- One of two identical halves of a pool robot's nose wheel. They meet at the wheel's middle plane and are joined for good.
- Axle: fixed stainless pin, 4 mm across, 23 mm above the pool floor. The wheel turns on it wet, without grease.
- Wheel housing: 30 mm wide at axle height, roof 48 mm above the floor. The wheel must keep itself central in it.
- Load: about 5 N in all under water, but up to 50 N on the wheel when the robot is set down full.
- The robot also moves in arcs, so the wheel scrubs sideways.
- Chlorine and full sun; visible from the front.
- 80,000 halves a year.

An axle 23 mm above the floor fixes the wheel at 46 mm across. Solid plastic of that size would sink and warp, so the wheel is hollow, with walls of about 2.2 mm, and each half is injection moulded in ASA for the sun.

Both halves come from one tool. Each has a 1.9 mm peg and a matching socket, 13 mm either side of the axle, so two copies locate each other before they are welded. The weld is ultrasonic, and flat faces don't melt together reliably. So rim and hub each have an energy director on the weld face: a pointed ridge 0.4 mm high and 0.5 mm wide, round the peg's half of the circle only, so that it meets the flat half of the other copy. Both ridges stand a little nearer the hollow than the middle of their faces, so that surplus melt runs in there and not into the bore or onto the tread. The model shows them as moulded; the weld spreads them to a film of about 0.05 mm.

The tread is 22 mm wide over both halves and rounded by 10.5 mm, so it scrubs easily in arcs. The hubs run on to 28.6 mm overall and centre the wheel in its housing. The bore has 0.12 mm of clearance all round at the weld face and, with its draft, 0.26 mm at the ends, so a new wheel bears on the axle only near its middle. Even if just 5 mm there carries the 50 N, the average pressure is 50 / (4 × 5) = 2.5 MPa, which is little for ASA. The enclosed air costs about 0.2 N of weight under water.

The model, in build123d:

```python
"""Front wheel half. Two make the hollow wheel; the peg of each enters the socket of the other.

z runs along the axle, not up from the pool floor; the weld face is z = 0.
"""

import math
from build123d import *

AXLE = 4
FRONT_D = 46
FRONT_W = 22
RIDGES, RIDGE_W, RIDGE_H = (3.4, 21.6), 0.5, 0.4  # energy directors on hub and rim: their radii, width and height
CUT = Mode.SUBTRACT


def tan(degrees):
    return math.tan(math.radians(degrees))


def pairs(places):
    """Each place, and its twin on the other side."""
    return [(s * x, y) for x, y in places for s in (1, -1)]


def outline(points, radii=(), plane=Plane.XY):
    """A sketch of a polygon with a radius at each corner that has one."""
    with BuildSketch(plane) as s:
        Polygon(*points, align=None)
        for point, r in zip(points, radii):
            if r > 0:
                fillet(s.vertices().sort_by_distance((*point, 0))[0], r)
    return s.sketch


def posts(places, d, z0, z1, draft=1.0, mode=Mode.ADD):
    """Feature: round bosses or cored holes, d across at z0 and narrowing toward z1."""
    high, way = abs(z1 - z0), (0, 0, math.copysign(1, z1 - z0))
    planes = [Plane((x, y, z0), z_dir=way) for x, y in places]
    add([Solid.make_cone(d / 2, d / 2 - high * tan(draft), high, p) if draft else Solid.make_cylinder(d / 2, high, p) for p in planes], mode=mode)


def turned(points, radii=(), mode=Mode.ADD):
    """Feature: a profile of (radius, height) revolved about z."""
    revolve(outline(points, radii, Plane.XZ), Axis.Z, mode=mode)


r, side, wall, bore = FRONT_D / 2, FRONT_W / 2, 2.2, AXLE / 2 + 0.12
with BuildPart() as room:
    turned([(4.1, -1), (r - wall + 0.05, -1), (r - wall - 0.15, side - wall), (4.3, side - wall)], (0, 0, 8.2))
    posts(pairs([(13, 0)]), 4.4, side, 0, mode=CUT)
with BuildPart() as p:
    turned([(bore, 0), (r, 0), (r - 0.2, side), (4.6, side), (4.2, side + 3.3), (bore + 0.14, side + 3.3)], (0, 0, 10.5))
    add(room.part, mode=CUT)
    posts([(13, 0)], 1.9, 0, -2.5, 0)
    posts([(-13, 0)], 2, 0, 3, 0, CUT)
    for mid in RIDGES:  # round the peg's half only, to meet the other copy's flat half
        revolve(Rot(0, 0, -90) * outline([(mid - RIDGE_W / 2, 0), (mid + RIDGE_W / 2, 0), (mid, -RIDGE_H)], plane=Plane.XZ), Axis.Z, 180)

result = p.part
```
